- Holds a laser pointer on a panning foot.
- Datum: the point where the foot's upright axis meets the laser's axis.
- Laser: 20 mm round, 133 mm long. It reaches 101 mm aft and 32 mm forward of the datum and points aft, 6 degrees down.
- A cable tie sits round the laser 55 mm aft, so stay short of 53 mm.
- Foot: a 19.7 mm spigot from 30.2 to 20.2 mm below the datum, with a shoulder at its base and an M3 thread in its front, 24.7 mm below the datum. Four screw heads stand 3 mm above the spigot.
- Hung on the laser are about 60 g more, 80 mm aft.
- It turns through 180 degrees outdoors. Make 5 a year.

A pipe elbow has nearly the right shape, but its bend is square and closed at the knee, where this laser has to pass through. At five a year I print it in PA12 powder and dye it black.

The arm leans 6 degrees down, so the aim is built in and needs no adjuster. Its 20.3 mm bore runs right through the knee. The laser slides in and is glued with 0.15 mm of gap all round. The arm is 38 mm long. That holds the laser just past its own balance point, 34.5 mm aft, and stays clear of the tie.

The upright leg has a 20 mm socket that slips over the spigot and rests on the foot's shoulder. One countersunk M3 screw in front fixes the direction and lets the head come off. The walls are 2.35 to 2.4 mm, ample for a moment of under 0.1 N m. Five small ribs run along the arm.

The model, in CadQuery:

```python
"""Elbow. In the pattern of a 20 mm pipe elbow, opened at the knee for the laser; printed."""

import cadquery as cq

M3_FREE = 3.4
M3_SINK = 6.8
DECK_Z = 130
TEE_SEAM = 0.6
HEAD_Z = 214.5
HEAD_DIP = 6
SERVO_UP = 10
SERVO_DOWN = 26.7
SERVO_COLLAR_H = 1.6
SPLINE_H = 3.8
BASE_T = 6
BASE_POCKET_DEPTH = 2
SERVO_Z = DECK_Z + BASE_T - BASE_POCKET_DEPTH + SERVO_DOWN
HORN_TOP = SERVO_UP + SERVO_COLLAR_H + SPLINE_H + 1.2
TURRET_H = 7
ELBOW_SCREW_UP = 12.5
ELBOW_SCREW_SEAT = 11.9
TURRET_Z = SERVO_Z + HORN_TOP
ELBOW_D, ELBOW_KNEE_D, ELBOW_ARM, ELBOW_BORE, ELBOW_SOCKET = 25, 25.6, 38, 20.3, 20
ELBOW_RIB_D, ELBOW_RIB_FROM, ELBOW_RIB_L, ELBOW_RIBS, ELBOW_RIB_SPREAD, ELBOW_SEAM_AT = 1.2, 11, 24, 5, 80, 8
ELBOW_LEG = HEAD_Z - TURRET_Z - TURRET_H

arm = cq.Workplane("XZ").transformed(rotate=(-HEAD_DIP, 0, 0)).plane
screw = cq.Workplane("XZ", origin=(0, -ELBOW_SCREW_SEAT, TURRET_Z + ELBOW_SCREW_UP - HEAD_Z))

seam = (
    cq.Workplane(arm)
    .workplane(offset=-ELBOW_SEAM_AT)
    .circle((ELBOW_D + TEE_SEAM) / 2)
    .extrude(-2 * TEE_SEAM)
)
ribs = (
    cq.Workplane(arm)
    .workplane(offset=-ELBOW_RIB_FROM)
    .polarArray(ELBOW_D / 2 - 0.1, 90 - ELBOW_RIB_SPREAD / 2, ELBOW_RIB_SPREAD, ELBOW_RIBS)
    .circle(ELBOW_RIB_D / 2)
    .extrude(-ELBOW_RIB_L)
)
bore = (
    cq.Workplane(arm)
    .workplane(offset=-2 * ELBOW_ARM)
    .circle(ELBOW_BORE / 2)
    .extrude(4 * ELBOW_ARM)
)

elbow = (
    cq.Workplane("XY")
    .sphere(ELBOW_KNEE_D / 2)
    .rotate((0, 0, 0), (0, 1, 0), 90)
    .union(cq.Workplane("XY").circle(ELBOW_D / 2 - 0.1).extrude(-ELBOW_LEG))
    .union(cq.Workplane(arm).circle(ELBOW_D / 2).extrude(-ELBOW_ARM))
    .union(seam)
    .union(ribs)
    .cut(bore)
    .cut(cq.Workplane("XY").circle(ELBOW_SOCKET / 2).extrude(-ELBOW_LEG))
    .cut(screw.circle(M3_SINK / 2).extrude(ELBOW_SOCKET / 2))
    .copyWorkplane(screw)
    .pushPoints([(0, 0)])
    .cskHole(M3_FREE, M3_SINK, 90, depth=ELBOW_SOCKET / 2)
)

result = elbow
```
